Where an engraver's arm enters its motor housing, a collar closes the gap and holds a small junction board. Datum: depth d from the seam toward the tip; y and z from the belt's centre line.

- Housing outline: y ±22, z −30 to 21, top corners chamfered 2.5. Its lip enters 1.5 deep, 1.1 under the skin.
- Arm passing through: y −11.5 to 17.2, z ±10.
- Motor bracket: inner face at d 2. Tapping screws of 2.9 mm come through it at (y, z) = (±11, 13.6).
- Junction board: 38.8 wide, 1.6 thick, underside at z −23.7, reaching to d 22.6; it goes in from the seam, where the motor's cover later stops it. Three of its sockets face the tip, at y −17.3 to 16.7 and up to z −17.6. Their plugs must come off with the collar in place.
- The carriage's cover stands at d 25.7, with its top at z −26.5. The riser that carries the arm stands at d 28.5; at the sockets' height it fills y 8 to 18.
- 4,000 a year.

The board must slide in from the seam and be plugged from the other end, so both jobs point along the arm. That is also the way the ABS moulding leaves its tool, and no slides are needed.

At 24.75 mm deep, the collar stays about 1 mm clear of the carriage's cover. Walls are 2 mm. The end wall has an opening 0.4 mm larger than the arm all round, and below it a window of 34.8 x 5.3 mm that shows the row of sockets, so an arm can be unplugged without opening anything. The plug at y 8.7 to 16.7 is the exception: it needs 5 mm to leave its socket and has 4.3 mm before the riser, so it comes off only once the arm is lifted. Its lead runs to the head and stays with the arm.

Pairs of 1.2 mm ribs on each side wall guide the board's edges. The end wall stops it at one end and the motor's cover at the other, so it needs no screws of its own.

Two bosses with 2.4 mm pilots start at d 2, against the bracket, and are tied to the roof by ribs. The housing's screws pull on them and clamp the bracket between. The outer edges along the arm are bevelled 2.5 mm. The top two match the housing; the bottom two don't, because its walls run on square to the motor's cover, and their ends show there.

The part in CadQuery (millimetres):

```python
"""Root collar. The seam is at x = 0 and the tip lies toward -x, so the depth d is -x."""

import math
import cadquery as cq

WALL = 2
DRAFT = 1
LEAST_DRAFT = 0.5
BEVEL = 2.5  # chamfer round the housings
LIP, LIP_INSET, LIP_PLAY = 1.5, 1.1, 0.1  # a housing's lip in its collar
REBATE = LIP + 0.3  # depth of the lip's seat
RIB = 1.2
BOSS_D, BOSS_PILOT = 5.8, 2.4  # for tapping screws 2.9
RAIL_PLAY = 0.4  # round a rail in its collar
SHEET = 2
BOARD = 1.6
ARM_FRONT = -11.5
ARM_H = 20
ARM_NECK = 17.2  # the back is milled down to here inside the root collar
ARM_COLLAR = 24.75
ROOT_BOX = (-22, 22, -30, 21)
COLLAR_R = 4.5
ROOT_SCREWS = [((y, 13.6), (y, 19.5)) for y in (-11, 11)]
JUNCTION_Z = -23.7
PH_T = 4.5


def inset(box, by):
    return box[0] + by, box[1] - by, box[2] + by, box[3] - by


def block(box, start, end):
    """A straight box (y0, y1, z0, z1) from x = start up to x = end."""
    y0, y1, z0, z1 = box
    return (
        cq.Workplane("YZ", origin=(start, 0, 0))
        .center((y0 + y1) / 2, (z0 + z1) / 2)
        .rect(y1 - y0, z1 - z0)
        .extrude(end - start)
    )


def growth(length):
    """What a rib or boss gains on each side from its tip to its root."""
    return length * math.tan(math.radians(LEAST_DRAFT))


def rib(box, root, tip):
    """A box of the given size at its tip, that widens toward the root."""
    y0, y1, z0, z1 = inset(box, -growth(tip - root))
    return (
        cq.Workplane("YZ", origin=(root, 0, 0))
        .center((y0 + y1) / 2, (z0 + z1) / 2)
        .rect(y1 - y0, z1 - z0)
        .extrude(tip - root, taper=LEAST_DRAFT)
    )


def boss(at, wall, root, tip):
    """A screw boss, with the strip from it to the wall above."""
    post = (
        cq.Workplane("YZ", origin=(root, 0, 0))
        .center(*at)
        .circle(BOSS_D / 2 + growth(tip - root))
        .extrude(tip - root, taper=LEAST_DRAFT)
    )
    tie = rib((at[0] - RIB / 2, at[0] + RIB / 2, at[1], wall[1]), root, tip)
    pilot = (
        cq.Workplane("ZY", origin=(tip, 0, 0))
        .center(at[1], at[0])
        .circle(BOSS_PILOT / 2)
        .extrude(tip - root, taper=LEAST_DRAFT)
    )
    return post.union(tie).cut(pilot)


def bevel_at(depth):
    """The housings' chamfer, that far under the skin."""
    return BEVEL - depth * (2 - math.sqrt(2))


def collar_skin(depth=0):
    y0, y1, z0, z1 = inset(ROOT_BOX, depth)
    return (
        cq.Workplane("ZY")
        .center((z0 + z1) / 2, (y0 + y1) / 2)
        .rect(z1 - z0, y1 - y0)
        .extrude(ARM_COLLAR - depth, taper=DRAFT)
        .faces("<X").edges("|Z").fillet(COLLAR_R - depth)
        .faces("<Z or >Z").edges("not >X").chamfer(bevel_at(depth))
    )


floor = WALL - ARM_COLLAR

lip_depth = LIP_INSET - LIP_PLAY
lip_seat = block(inset(ROOT_BOX, lip_depth), -REBATE, 0).edges("|X").chamfer(bevel_at(lip_depth))
collar = collar_skin().cut(collar_skin(WALL)).cut(lip_seat)

for at, wall in ROOT_SCREWS:
    collar = collar.union(boss(at, wall, floor, -SHEET))

rail_opening = inset((ARM_FRONT, ARM_NECK, -ARM_H / 2, ARM_H / 2), -RAIL_PLAY)
collar = collar.cut(block(rail_opening, -ARM_COLLAR, floor + 0.1).edges("|X").fillet(0.8))

# Two ribs on each side that a board slides in between
play = 0.25
rib_limit = collar_skin(1)
for side in (-1, 1):
    across = sorted((side * (ROOT_BOX[1] - 4), side * (ROOT_BOX[1] - 1)))
    for low in (JUNCTION_Z - play - RIB, JUNCTION_Z + BOARD + play):
        board_rib = rib((*across, low, low + RIB), floor, -SHEET - 1)
        collar = collar.union(board_rib.intersect(rib_limit))

plug_opening = (-17.6, 17.2, JUNCTION_Z + BOARD - 0.3, JUNCTION_Z + BOARD + PH_T + 0.5)
collar = collar.cut(block(plug_opening, -ARM_COLLAR, floor + 1).edges("|X").fillet(0.3))

result = collar
```
